Four cables hang in a coil under a rover's turning camera head. Where they leave the coil they must be held still, so that only the coil bends.

- The coil has a radius of 11 mm. The cables leave along its tangent, in one upright plane, one above the other.
- They are 2, 3, 3 and 2.5 mm thick, at 6, 9, 12 and 16 mm above the mounting face.
- The floor offers two bosses with M2.5 threads, 22 mm apart, square to the cables and centred under them.
- A technician's tug on a cable is taken as 20 N.
- It must not chafe the cables.
- Three a year.

The cables already lie one over the other, so a narrow upright slot holds them in that order. It is 3 mm wide, which just takes the thickest, and open at the top, so cables with plugs on drop in from above. A 2.5 mm hole crosses both cheeks 17 mm up. A lace straight through it only shuts the slot: the cables stack up to 3 + 10.5 = 13.5 mm, and the hole starts at 15.75 mm. So both ends of the lace are brought round to the slot's end away from the coil, wound twice round the stack and tied tight, which also holds the cables against a tug along the slot. A 20 N pull on each cable must still show that none slips.

PA12 sintered from powder suits three pieces a year, needs no supports in the slot or cross hole, and is softer on cable jackets than metal. But the cables would still chafe on sharp edges at the slot's ends as the coil moves. So the edges of cheeks and floor are rounded to 1 mm at both ends, which raises the cheek's stress, worked out below, from 14 to 15 MPa.

The block is 11 by 7 mm and 20 high, so each cheek is 4 mm thick. A 20 N tug sideways on the top cable bends one cheek, less its rounded edges, with 20 × 13 / 17.7 = 15 MPa, which PA12 bears. Two ears 3 mm thick reach the bosses, and their 3.2 mm holes forgive the printed pitch.

The part in build123d (millimetres):

```python
"""Wrap anchor. The head's cables leave their coil through its slot, one over the other, and are laced to it."""

import math
from build123d import *

CLEAR = {2: 2.4, 2.5: 2.9, 3: 3.4, 4: 4.5}
EAR_T = 3
ANCHOR = (11, 7, 20)
ANCHOR_SLOT = 3
ANCHOR_ROUND = 1  # on the edges at the slot's ends, where the coil works the cables
ANCHOR_EARS = 22
HANGING = (Align.CENTER, Align.CENTER, Align.MAX)


def polar(r, angle):
    return r * math.cos(math.radians(angle)), r * math.sin(math.radians(angle))


def radial(angle, r, z):
    """A place on a round face about Z, looking outward."""
    return Plane((*polar(r, angle), z), x_dir=(0, 0, 1), z_dir=(*polar(1, angle), 0)).location


def hole(d, depth):
    Cylinder(d / 2, depth, align=HANGING, mode=Mode.SUBTRACT)


with BuildPart() as anchor:
    with BuildSketch():
        SlotCenterToCenter(ANCHOR_EARS, ANCHOR[1] + 1)
    extrude(amount=EAR_T)
    fillet(anchor.edges().group_by(Axis.Z)[-1], ANCHOR_ROUND)  # the slot's floor ends at this edge
    with BuildSketch() as cheeks:
        Rectangle(*ANCHOR[:2])
        Rectangle(ANCHOR_SLOT, 2 * ANCHOR[1], mode=Mode.SUBTRACT)
        fillet([v for v in cheeks.vertices() if abs(v.X) < ANCHOR_SLOT], ANCHOR_ROUND)
    extrude(amount=ANCHOR[2])
    with Locations((0, 0, EAR_T)):
        with GridLocations(ANCHOR_EARS, 0, 2, 1):
            hole(CLEAR[2.5] + 0.3, EAR_T)
    with Locations(radial(0, ANCHOR[0], ANCHOR[2] - 3)):
        hole(2.5, 2 * ANCHOR[0])

result = anchor.part
```
